Two 6.8 kg batteries stand side by side on a 4 mm shelf in a mobile robot, and each is screwed down only at its outer edge, the one that a hand can reach through a door. This part holds their inner edges. From the middle between them, each battery's mounting ear starts at 28 mm, is 4 mm thick and 12 mm wide, and the case rises behind it at 40 mm. The ears are 107 mm long. A battery is set down on the shelf and slides its last 14 mm inward. Two M4 threads in the shelf lie on the middle line, 38 mm apart. They are centred between two cable bushes on the same line, whose flanges leave 67 mm of shelf free; the middle of this gap lies 12 mm from the middle of the ears' length. On the road the robot is shaken with 0.5 g, which is 33 N for each battery. One clip serves each of 60 robots a year.

With only 56 mm between the ears, one clip can serve both batteries. Its base is 54 mm wide, which leaves each ear 1 mm before it stops. Above the ears it widens to 76 mm, so that a lip reaches 10 mm over each and stays 2 mm clear of the case. The last 3 mm of each lip rise by 2 mm and lead the ear in; after that, 0.4 mm of play is left.

The section is the same over its whole 58 mm, which leaves 4.5 mm to the bush at each end. PA12 from the laser sintering machine needs no tool for 60 pieces, doesn't scratch the cases and insulates. The lips are 5.6 mm thick: even the whole 33 N at the tip of one would bend it with only 33 × 11 / 303 = 1.2 MPa. Two plain M4 holes go through the full 10 mm, and the screw heads stay on top, in the gap between the batteries.

CAD program (CadQuery, mm):

```python
"""Battery clip. The batteries' inner ears slide under its lips.

x = 0 is the middle between the batteries and z = 0 the shelf's upper face; y is the robot's, and the clip's middle lies at y = -119.
"""

import cadquery as cq

CLEARANCE = {3: 3.4, 4: 4.5, 5: 5.5, 6: 6.6, 8: 9}
UNIT_FOOT, UNIT_EAR, BATTERY_CLIP, CLIP_Y, CLIP_SCREWS = 4, 12, (76, 58, 10), -119, 19
UNITS = {  # size, places
    "Battery": ((170, 115, 220), ((-125, -131), (125, -131))),
}


def both(value):
    return -value, value


def mirrored(half):
    return half + [(-x, z) for x, z in half[::-1]]


def clip_screws():
    return [(0, y) for y in both(CLIP_SCREWS)]


(wide, long, high), (size, places) = BATTERY_CLIP, UNITS["Battery"]
stop, lip = places[1][0] - size[0] / 2 - UNIT_EAR - 1, UNIT_FOOT + 0.4

clip = (
    cq.Workplane("XZ", origin=(0, CLIP_Y, 0))
    .polyline(mirrored([(stop, 0), (stop, lip), (wide / 2 - 3, lip), (wide / 2, lip + 2), (wide / 2, high)]))
    .close()
    .extrude(long / 2, both=True)
)
clip = clip.edges(
    cq.selectors.BoxSelector((-stop - 1, CLIP_Y - 1, lip - 0.5), (stop + 1, CLIP_Y + 1, lip + 0.5))
).fillet(0.8)

result = (
    clip.copyWorkplane(cq.Workplane("XY", origin=(0, CLIP_Y, high)))
    .pushPoints(clip_screws())
    .hole(CLEARANCE[4])
)
```
